On a barn washing robot a high-pressure hose loops from mast to boom, behind the mast on its left. The robot's own jet can be thrown back at it from the front. A shield is wanted.

Heights are from the lift actuator's lower pin, the rest from the mast's axis:
- Mast: 76 mm tube with M6 threads in its front at −85 and +81 mm.
- Two actuator lugs on the mast's front fill 15 mm to each side, from −35 to +35 mm.
- The hose reaches 66 mm to the left and 222 mm behind the axis.
- Shield it from −90 to +90 mm, against spray up to 15° off straight ahead.
- Stay within 30 mm of the tube's front, as the boom comes down there.
- Withstand 60 N of spray, spread over its height, even at its outer edge.
- 100 a year.

The hose lies on one side only, so the shield can be lopsided: a flat plate of 2 mm stainless 304, laser-cut, 162 mm wide and 196 mm high. It reaches 150 mm to the left and just 12 mm to the right.

From the plate's left edge to the hose is 84 mm sideways and about 261 mm back, which covers spray up to 18° off.

The actuator's lugs stand in the way, so a notch 82 mm high opens to the right edge and clears them by 6 mm. This leaves an arm above and one below, 55 and 59 mm high, each with a 6.6 mm hole for its M6 screw.

With 60 N spread along the far edge, the two arms share 9 Nm at the holes. Their remaining section of 67 mm³ gives about 135 MPa, so 2 mm is enough without folds. A flat plate also keeps well within the 30 mm in front of the tube.

CAD program (CadQuery, mm):

```python
"""Splash plate."""

import cadquery as cq

CLEAR = {3: 3.4, 4: 4.5, 5: 5.5, 6: 6.6, 8: 9, 10: 11, 12: 13.5}
PIN_GRIP = 30
LIFT_BASE = (-56, 1188)
LIFT_ROOT = 35
SPLASH, SPLASH_SCREWS = (-150, 12, 1088, 1284), (1103, 1269)


def block(x0, x1, y0, y1, z0, z1, radius):
    return (
        cq.Workplane("XY")
        .box(x1 - x0, y1 - y0, z1 - z0, centered=False)
        .edges("|Z")
        .fillet(radius)
        .translate((x0, y0, z0))
    )


def holes(points, d, depth=10):
    """Holes through a plate that lies on XY."""
    return cq.Workplane("XY", origin=(0, 0, -1)).pushPoints(points).circle(d / 2).extrude(depth + 1)


def make_splash_plate():
    """Keeps the jet off the hose loop. Seen from behind: x runs to the right from the mast's axis, y up from the ground; the actuator's lower pin is at y = 1188."""
    y0, y1, z0, z1 = SPLASH
    return (
        block(y0, y1, z0, z1, 0, 2, 3)
        .cut(block(-PIN_GRIP / 2 - 6, y1 + 10, LIFT_BASE[1] - LIFT_ROOT - 6, LIFT_BASE[1] + LIFT_ROOT + 6, 0, 2, 3))
        .cut(holes([(0, z) for z in SPLASH_SCREWS], CLEAR[6]))
    )


result = make_splash_plate()
```
